When a robot vacuum's fan stops, or its bin is lifted out and tilted, the dust must not fall back through the inlet, so a valve is needed on the inside of the bin's flat front wall. With the middle of the inlet's lower edge as datum, the opening is 60 mm wide and 13 mm high, the wall is free for 30 mm on either side of the opening, for 15 mm below it and up to a height of 30 mm, and the bin is 63 mm deep behind it. Air enters with at most 13 kPa across the valve, which has to open almost without loss and shut by itself in fine dust; 200,000 a year are required.

A single piece of rubber sheet can be valve, hinge and seal in one, with no pin for dust to jam. EPDM stays supple, and a rectangle with 2 mm corners is cut on a steel-rule die.

The flap is 64 x 21 mm. It laps the opening by 2 mm at both sides and below, and the upper 5 mm is the band that is glued to the wall. The free part hangs 16 mm down and bends inward just under the glue.

The thickness of 0.8 mm settles how easily it opens. With a modulus of about 3 MPa, a pressure of 100 Pa already moves the lower edge by some 5 mm, and the fan has over a hundred times that. Without suction, the rubber's own stiffness and weight bring it back against the wall.

The part in CadQuery (millimetres):

```python
"""Inlet flap. Stuck on above the inlet; the suction bends it inward, and it falls shut when the fan stops.

x runs along the wall, y up it, and z from its inner face into the bin; the middle of the inlet's lower edge is at (4, 41, 0).
"""

import cadquery as cq

THROAT_X = (-26, 34)
FLAP_Z = (39, 60)
FLAP_T = 0.8

width = THROAT_X[1] - THROAT_X[0] + 4
height = FLAP_Z[1] - FLAP_Z[0]

flap = (
    cq.Workplane("XY")
    .center(sum(THROAT_X) / 2, sum(FLAP_Z) / 2)
    .rect(width, height)
    .extrude(FLAP_T)
    .edges("|Z")
    .fillet(2)
)

result = flap
```
